This part closes the rear of a 42 mm motor and carries its rear bearing. Heights count rearward from a shoulder inside the steel can.

- The can's bore is 40.4 mm from the shoulder to the rim at 4.7 mm.
- The bearing is 16 mm across and lies from 2.3 to 7.3 mm. It must slide lengthways.
- Behind it come a spring washer (0.5 mm fitted, 13 N) and a shim (nominally 0.4 mm), both 12.6 mm inside and 15.7 mm outside.
- A 9.6 mm collar turns on the 5 mm shaft, up to 9.2 mm. Cover its edge against dust.
- A plastic socket, 11.4 mm wide, reaches the rim. Its flat side is 14.3 mm from the axis. Ribs beside it, 13.4 mm over both and reaching 19.85 mm from the axis, end 0.5 mm below the shoulder and must be stopped if the plug is pulled.
- Air must get in.
- 50,000 a year, for dry rooms.

The bearing, the closure and the dust cover can all be one drawing in 1 mm DC01 sheet, which suits 50,000 a year. Drawing alone does not hold a bearing fit, so the pocket is turned to 16.01 mm and the skirt to 40.46 mm, both in one chucking. The skirt then presses into the can with 0.06 mm of interference.

The skirt is 3.5 mm long and stands on the shoulder, which sets the pocket's floor at 8.2 mm: washer and shim just fill the 0.9 mm behind the bearing. The pocket's wall holds the rear 3.3 mm of the bearing; the rest stands out of it. A smaller step behind the floor ends in a 9 mm opening, which overlaps the collar's edge by 0.3 mm a side.

The notch for the socket is 11.7 mm wide, 0.15 mm clear each side, so the skirt beside it stands over the ribs. Eight 3 mm holes and two curved slots admit air, and their outer edges are broken by 0.15 mm. There is also a 9.4 mm window at the top.

The model, in CadQuery:

```python
"""Rear cap. Its z runs rearward from the flange's outer face, which lies 3.5 mm behind the can's shoulder."""

from math import cos, pi, radians, sin
import cadquery as cq

CAN_D = 42
MOUTH_D = 40.4  # seat of the cap
COIN_R = 0.3  # coined corners
LEAD_IN = 0.3
SKIRT_TAPER = 0.05  # lead-in of the cap
CAP_T = 1
CAP_SKIRT = 3.5
SKIRT_STOCK = 0.15  # a side: the skirt is drawn so much wider, and turned to its press fit
CAP_EDGE_R = 0.4
PLATFORM_D = 28
PLATFORM_H = 1.2
BOSS_D = 17.5
BOSS_H = 5.7
STEP_D = 12.4
STEP_H = 7.2
STEP_R = 1.1
OPENING_D = 9
VENT_D = 3
VENT_CIRCLE_D = 33.5
VENT_ANGLES = [half + side * angle for half in (90, 270) for side in (1, -1) for angle in (35, 58)]
WINDOW_W = 9.4
WINDOW_Y = 15.2
ARC_SLOT_R = 11.4
ARC_SLOT_W = 1.4
ARC_SLOT_STARTS = (22, 202)
ARC_SLOT_SWEEP = 65
VENT_EDGE = 0.15  # the punch breaks the outer edge of holes and slots
OUTLET_W = 11.4
OUTLET_Y = 14.3  # its flat side, below the axis
OUTLET_PLAY = 0.15  # round it
PRESS = 0.06  # interference of the cap in the can; each diameter is held to 0.01 either way
BEARING_D = 16
POCKET_PLAY = 0.01  # 0.01 to 0.03 with the tolerances of ring and pocket


def polar(radius, angle):
    return radius * cos(radians(angle)), radius * sin(radians(angle))


def outline(corners):
    """A sketch through corners (x, y), or (x, y, radius) where they are rounded."""
    points = [corner[:2] for corner in corners]
    sketch = cq.Sketch().polygon(points + points[:1])
    for corner in corners:
        if len(corner) == 3:
            nearest = cq.selectors.NearestToPointSelector((corner[0], corner[1], 0))
            sketch = sketch.reset().vertices(nearest).fillet(corner[2])
    return sketch.reset()


def cap_outside():
    """Half section of the cap's outside as drawn, from the axis to the skirt."""
    return [
        (0, STEP_H), (STEP_D / 2, STEP_H, STEP_R), (STEP_D / 2, BOSS_H, COIN_R),
        (BOSS_D / 2, BOSS_H, CAP_EDGE_R), (BOSS_D / 2, PLATFORM_H, COIN_R),
        (PLATFORM_D / 2, PLATFORM_H, COIN_R), (PLATFORM_D / 2, 0, COIN_R),
        ((MOUTH_D + PRESS) / 2 + SKIRT_STOCK, 0, CAP_EDGE_R + SKIRT_STOCK),
    ]


def cap_inside():
    """Its inside as drawn, one thickness in; the corners over which the sheet runs are full."""
    radii = (0.1, CAP_T, 0.1, CAP_T, 0.1, CAP_T, 0.1)
    return [(0, STEP_H - CAP_T)] + [(r - CAP_T, z - CAP_T, radius) for (r, z, _), radius in zip(cap_outside()[1:], radii)]


def arc_slot(start):
    """Cutter for a round-ended slot along an arc about the axis."""
    inner, outer = ARC_SLOT_R - ARC_SLOT_W / 2, ARC_SLOT_R + ARC_SLOT_W / 2
    middle, end = start + ARC_SLOT_SWEEP / 2, start + ARC_SLOT_SWEEP
    return (
        cq.Workplane("XY")
        .moveTo(*polar(outer, start))
        .threePointArc(polar(outer, middle), polar(outer, end))
        .tangentArcPoint(polar(inner, end), relative=False)
        .threePointArc(polar(inner, middle), polar(inner, start))
        .tangentArcPoint(polar(outer, start), relative=False)
        .close()
        .extrude(STEP_H, both=True)
    )


skirt = (MOUTH_D + PRESS) / 2
foot = [(skirt + SKIRT_STOCK - CAP_T, -CAP_SKIRT), (skirt + SKIRT_STOCK, -CAP_SKIRT)]
cap = (
    cq.Workplane("XZ")
    .placeSketch(outline(cap_inside() + foot + cap_outside()[::-1]))
    .revolve(360, (0, 0, 0), (0, 1, 0))
)
turned_off = [(skirt, 0), (skirt, LEAD_IN - CAP_SKIRT), (skirt - SKIRT_TAPER, -CAP_SKIRT), (CAN_D / 2, -CAP_SKIRT), (CAN_D / 2, 0)]
cap = cap.cut(cq.Workplane("XZ").polyline(turned_off).close().revolve(360, (0, 0, 0), (0, 1, 0)))
cap = cap.cut(cq.Workplane("XY").circle((BEARING_D + POCKET_PLAY) / 2).extrude(BOSS_H - CAP_T))

holes = (
    cq.Workplane("XY")
    .circle(OPENING_D / 2)
    .pushPoints([polar(VENT_CIRCLE_D / 2, angle) for angle in VENT_ANGLES])
    .circle(VENT_D / 2)
    .extrude(STEP_H, both=True)
)
cap = cap.cut(holes)
for start in ARC_SLOT_STARTS:
    cap = cap.cut(arc_slot(start))
window = (
    cq.Workplane("XY", origin=(0, WINDOW_Y + CAN_D / 2, 0))
    .rect(WINDOW_W, CAN_D)
    .extrude(STEP_H, both=True)
)
outlet = (
    cq.Workplane("XY", origin=(0, OUTLET_PLAY - OUTLET_Y - CAN_D / 2, 0))
    .rect(OUTLET_W + 2 * OUTLET_PLAY, CAN_D)
    .extrude(STEP_H, both=True)
)
cap = cap.cut(window).cut(outlet)

outer = [face for face in cap.faces("|Z").vals() if round(face.Center().z, 2) in (0, PLATFORM_H)]
edges = [edge for face in outer for hole in face.innerWires() if hole.Length() < pi * BOSS_D for edge in hole.Edges()]
result = cap.newObject(edges).chamfer(VENT_EDGE)
```
